Between a robot's tool plate and its grinding head stands a rigid neck that sets the head at an angle.

Requirements, in mm from the plate's face, on the tool axis:
- The plate is 108 across, with a recess 64 wide and 3 deep, and six M6 threads on a circle of 86, the first 30° from the x direction.
- The head's flat lid, 8 thick, lies on a plane that crosses the axis at 100. The plane's normal leans 53° from the axis towards x.
- Four M5 screws come through the lid. In that plane they lie 4 up the slope and 22 down it from the axis, 11 to each side.
- A cord clip needs an M5 thread at radius 54, 60° from x, 8.5 from the plate. The user wants a spare M5 thread on the neck's back.
- Head of about 7 kg; up to 35 N m at the plate while grinding.
- Wet, abrasive surroundings; 200 a year.

All faces but one are round about the tool axis, so I turn the neck from 6061-T6 bar and mill the slanted face afterwards.

The foot is a flange 108 across and 17 thick. Its pilot, 63.96 across and 2.5 long, centres in the plate's recess without touching the bottom. Six M6 heads sink 7 into the flange, and its rim is thick enough for the clip's thread.

The neck itself is solid, 54 across. Strength does not set this: 35 N m on 15,460 mm³ is 2.3 MPa. The size gives the slanted face room for the four M5 threads, with about 8 mm of metal outside the outermost ones. It also leaves the M6 heads clear, since their counterbores start 10.5 outside the neck.

Cut at 53°, the high side would end in a thin point. The bar therefore stops at 132 from the plate, which leaves a blunt tip.

CAD program (build123d, mm):

```python
"""Tool neck. z = 0 is the back of the tool plate, 16 behind the face that the brief measures from, so the foot's flange stands on z = 16."""

import math
from dataclasses import dataclass
from build123d import *

LEAD = 0.5
PLAY = 0.04
PITCH = {2.5: 0.45, 3: 0.5, 4: 0.7, 5: 0.8, 6: 1, 8: 1.25, 10: 1.5, 12: 1.75, 13.16: 1.337, 14: 2, 15: 1, 16: 2, 16.66: 1.337, 20: 2.5, 24: 3, 25: 1.5, 32: 1.5}  # 13.16 is G1/4, 16.66 is G3/8
CLEARANCE = {2.5: 2.9, 3: 3.4, 4: 4.5, 5: 5.5, 6: 6.6, 8: 9, 10: 11, 12: 13.5, 16: 18, 20: 22}
COUNTERBORE = {3: 6, 4: 8, 5: 10, 6: 11, 8: 15, 10: 18, 12: 20, 16: 30, 20: 38}
DRILL_POINT = 140


def top(z, x=0, y=0):
    return Plane((x, y, z), (1, 0, 0), (0, 0, 1))


def front(x, y=0, z=0):
    return Plane((x, y, z), (0, 1, 0), (1, 0, 0))


def rear(x, y=0, z=0):
    return Plane((x, y, z), (0, 1, 0), (-1, 0, 0))


def polar(r, angle):
    return r * math.cos(math.radians(angle)), r * math.sin(math.radians(angle))


def circle_of(d, count, start=0):
    return [polar(d / 2, start + 360 * k / count) for k in range(count)]


@dataclass
class Holes:
    """Like holes that go in from a face. A tapped hole's d is its thread; sunk is the depth of a counterbore."""
    face: Plane
    at: list
    d: float
    depth: float
    kind: str = "drilled"
    blind: bool = False
    sunk: float = 0
    sunk_d: float = 0
    over: float = 1  # how far above the face the counterbore starts
    point: float = DRILL_POINT

    @property
    def drill(self):
        return round(self.d - PITCH[self.d], 2) if self.kind == "tapped" else self.d

    @property
    def drill_depth(self):
        return self.depth + (3 * PITCH[self.d] if self.kind == "tapped" and self.blind else 0)

    def places(self, frame=Location(), lift=0):
        """Where the screws' heads bear."""
        return [frame * self.face.location * Pos(u, v, lift - self.sunk) for u, v in self.at]

    def threads(self):
        ends = [[tuple(self.face.from_local_coords((u, v, z))) for z in (0, -self.depth)] for u, v in self.at]
        return [{"male": False, "d": self.d, "pitch": PITCH[self.d], "from": a, "to": b} for a, b in ends]


def tapped(face, at, m, depth, blind=True):
    return Holes(face, at, m, depth, "tapped", blind)


def clear(face, at, m, depth, sunk=0, over=1):
    return Holes(face, at, CLEARANCE[m], depth, sunk=sunk, sunk_d=COUNTERBORE[m] if sunk else 0, over=over)


ADAPTER_D, ADAPTER_PLATE, ADAPTER_RING, ADAPTER_PILOT, ADAPTER_NECK, HEAD_REACH, HEAD_ANGLE = 108, 16, 17, 64, 54, 116, 53
ADAPTER_CIRCLE = circle_of(86, 6, 30)
ADAPTER_NECK_HOLES = clear(top(ADAPTER_PLATE + ADAPTER_RING), ADAPTER_CIRCLE, 6, ADAPTER_RING, 7)
SLANT = Plane(Pos(0, 0, HEAD_REACH) * Rot(0, HEAD_ANGLE, 0))
SLANT_SCREWS = [(x, y) for x in (-4, 22) for y in (-11, 11)]
SLANT_TAPS = tapped(SLANT, SLANT_SCREWS, 5, 11)
CLIP_TAP = tapped(Plane(Rot(0, 0, 60) * front(ADAPTER_D / 2, z=ADAPTER_PLATE + ADAPTER_RING / 2).location), [(0, 0)], 5, 10)  # for the spindle cord's clip
NECK_TAP = tapped(rear(-ADAPTER_NECK / 2, z=76), [(0, 0)], 5, 10)  # for the user's clip, closed by a screw
CUT = Mode.SUBTRACT


def outline(corners):
    """A polygon whose corners (u, v, radius) may be rounded."""
    with BuildSketch() as sketch:
        Polygon(*[c[:2] for c in corners], align=None)
        for u, v, *radius in corners:
            if radius:
                fillet(sketch.vertices().sort_by_distance((u, v))[0], radius[0])
    face = sketch.sketch.face()
    return face if face.normal_at().Z > 0 else -face


def turned(profile, plane=Plane.XY, mode=Mode.ADD):
    """Revolves corners (r, z, radius) about the plane's normal."""
    revolve(plane.location * Plane.XZ.location * outline(profile), Axis(plane.origin, plane.z_dir), mode=mode)


def drill(*patterns):
    holes = []
    for h in patterns:
        point = h.drill / 2 / math.tan(math.radians(h.point / 2))
        profile = [(0, h.over), (h.sunk_d / 2, h.over), (h.sunk_d / 2, -h.sunk), (h.d / 2, -h.sunk)] if h.sunk else [(0, 0), (h.d / 2, 0)]
        profile += [(h.d / 2, -h.depth)]
        if h.blind and h.kind == "tapped":
            profile += [(h.drill / 2, -h.depth), (h.drill / 2, -h.drill_depth)]
        profile += [(0, -h.drill_depth - point * h.blind)]
        hole = Solid.revolve(Plane.XZ.location * outline(profile), 360, Axis.Z)
        holes += [h.face.location * Pos(u, v) * hole for u, v in h.at]
    add(holes, mode=CUT)


def shaft_profile(start, steps):
    """Corners (r, z) of a stepped shaft; every step that looks outwards has its lead-in."""
    corners, z0 = [], start
    for k, (d, z1) in enumerate(steps):
        r, before, after = d / 2, steps[k - 1][0] / 2 if k else 0, steps[k + 1][0] / 2 if k + 1 < len(steps) else 0
        c0, c1 = (LEAD if rise > 2 * LEAD else rise for rise in (r - before, r - after))
        corners += [(r - c0, z0), (r, z0 + c0)] if before < r else [(r, z0)]
        corners += [(r, z1 - c1), (r - c1, z1)] if after < r else [(r, z1)]
        z0 = z1
    return [corner for k, corner in enumerate(corners) if not k or math.dist(corner, corners[k - 1]) > 1e-6]


def shaft(start, steps):
    turned([(0, start), *shaft_profile(start, steps), (0, steps[-1][1])])


NECK_TIP = math.ceil(HEAD_REACH + ADAPTER_NECK / 2 * math.tan(math.radians(HEAD_ANGLE))) - 4
NECK_STEPS = [(ADAPTER_PILOT - PLAY, ADAPTER_PLATE), (ADAPTER_D, ADAPTER_PLATE + ADAPTER_RING), (ADAPTER_NECK, NECK_TIP)]

with BuildPart() as neck:
    shaft(ADAPTER_PLATE - 2.5, NECK_STEPS)
    split(bisect_by=SLANT, keep=Keep.BOTTOM)
    drill(ADAPTER_NECK_HOLES, SLANT_TAPS, CLIP_TAP, NECK_TAP)

result = neck.part
```
